- Upright at the rear corner of a welded packing machine's frame. Heights are from the floor.
- It stands on a foot plate whose top is at 65 mm and carries a cap whose underside is at 2,197 mm.
- Frame members 80 mm square meet two adjoining faces, centred at 340, 810 and 2,160 mm. A short tie of the same width meets it at 1,190 mm.
- End face, 62 mm from the rear face: M6 fixings for a pane at 955, 1,300 and 1,845 mm.
- Rear face: M6 fixings for a sheet at 415 and 735 mm, 62 mm from the end face. Two more for an air unit at 1,130 mm, 13 and 67 mm from the end face.
- Worst load: a quarter of a 1,300 kg machine, 3.2 kN, if it rocks on its feet.
- Dry hall, wiped with a damp cloth. Twelve a year.

The members that meet this post are 80 mm wide, so an 80 × 80 mm tube lets every joint be a square cut with a weld all round. Its length is what lies between foot plate and cap: 2,197 − 65 = 2,132 mm.

Strength does not set the wall. With 2.5 mm the section is about 765 mm², or 720 mm² across the air unit's two holes, where 3.2 kN gives 4.4 N/mm². A thicker wall would only add weight.

But 2.5 mm holds just two and a half turns of an M6 thread. The seven fixings are therefore 9 mm holes for rivet nuts, with a small lead-in so that the nuts' heads sit flush under the pane and the sheet. Without these holes neither pane, sheet nor air unit could be fixed to the post. All seven are at the brief's places: 9 mm through the one wall, opened to 10 mm at the mouth.

304 stands daily wiping without paint. The post is sawn from stock tube and drilled; nothing is bent or milled.

The model, in CadQuery:

```python
"""Rear corner post.

Z runs up the tube's axis from its lower end, which stands 65 mm above the floor. The end face looks to -X, the rear face to +Y.
"""

import cadquery as cq

LEAD_IN = 0.5
THICK_SHEET = 3
TUBE = 80
FRAME_WALL = 2.5
HEIGHT = 2200
LEG_END = 45
FOOT_PLATE = 20


def box_section(w, h, wall, length):
    """A square-cut length of box section, standing on XY."""
    outer = cq.Workplane("XY").rect(w, h).extrude(length).edges("|Z").fillet(wall + 1)
    inner = cq.Workplane("XY").rect(w - 2 * wall, h - 2 * wall).extrude(length).edges("|Z").fillet(1)
    return outer.cut(inner)


FOOT_TOP = LEG_END + FOOT_PLATE
NUT_HOLE = (9, 9 + 2 * LEAD_IN, 90, 6)  # for an M6 rivet nut: through the one wall, with a lead-in

# Heights are from the floor
# end face: the pane
end_holes = [(z - FOOT_TOP, TUBE / 2 - 62) for z in (955, 1300, 1845)]
# rear face: the sheet, then the air unit; x is from the end face
rear_holes = [(z - FOOT_TOP, x - TUBE / 2) for x, z in ((62, 415), (62, 735), (13, 1130), (67, 1130))]

result = (
    box_section(TUBE, TUBE, FRAME_WALL, HEIGHT - THICK_SHEET - LEG_END - FOOT_PLATE)
    .copyWorkplane(cq.Workplane("ZY", origin=(-TUBE / 2, 0, 0)))
    .pushPoints(end_holes)
    .cskHole(*NUT_HOLE)
    .copyWorkplane(cq.Workplane("ZX", origin=(0, TUBE / 2, 0)))
    .pushPoints(rear_holes)
    .cskHole(*NUT_HOLE)
)
```
